Steel slats on a conveyor belt travel back upside down beneath the lane. This strip supports their ends so that the belt cannot sag.

Heights are from the shafts, widths from the lane's middle, lengths from the strip's own middle.
- Slat ends reach 78 mm out. Their lower faces pass at height -79, at 0.75 m/s.
- Uprights on some slats hang lower and reach 68 mm out.
- The strip stands on a steel foot at height -94, flat from 78 to 95 mm out. The foot has 5.5 mm holes at ±200 mm, 88 mm out, open from below.
- A weld nut on the foot stands 425 mm from the middle.
- Slats may arrive 5 mm low when the belt is slack.
- 0 to 40 °C, no lubricant near food.

Quantity: 120 a year.

Dry sliding against stainless slats calls for a plastic with low friction, and HDPE is cheap and easily routed from sheet.

The strip is 14 mm thick, so its top lies 1 mm below passing slats and touches them only when the belt sags. At 23 mm wide it reaches from 95 to 72 mm out. That puts 6 mm under the slat ends and leaves 4 mm to the hanging uprights.

Each end slopes down by 10 mm over 60 mm, twice the expected sag, so a low slat climbs on instead of striking an edge. The length of 800 mm ends 25 mm short of the weld nut's centre.

Two M4 threads receive screws from below. HDPE grows about 0.7 mm between the middle and a screw over 20 K. The foot's 5.5 mm holes leave 0.75 mm around an M4 screw, so the strip can move without bowing.

The model, in FreeCAD:

```python
"""Return strip.

X runs along the strip from its middle. Z = 0 is its underside, on the foot at height -94.
Y = 0 is the middle of its width, 83.5 mm out, and Y points to the lane's middle.
"""

import FreeCAD as App
import Part
from FreeCAD import Vector

RETURN_L, RETURN_W, RETURN_T, RETURN_SCREW, RETURN_LEDGE = 800, 23, 14, 200, 16  # strips that carry the lower run


def ramped(half, width, t, nose, drop):
    """A strip along X with a lead-in at each end."""
    corners = [(-half, 0), (half, 0), (half, t - drop), (half - nose, t), (nose - half, t), (-half, t - drop)]
    points = [Vector(x, -width / 2, z) for x, z in corners]
    section = Part.Face(Part.makePolygon(points + points[:1]))
    return section.extrude(Vector(0, width, 0))


def return_strip(length):
    strip = ramped(length / 2, RETURN_W, RETURN_T, 60, 10)
    for x in (-RETURN_SCREW, RETURN_SCREW):
        hole = Part.makeCylinder(4 / 2, RETURN_T, Vector(x, RETURN_W / 2 - RETURN_LEDGE, 0))
        strip = strip.cut(hole)
    return strip


result = return_strip(RETURN_L)
Part.show(result)
```
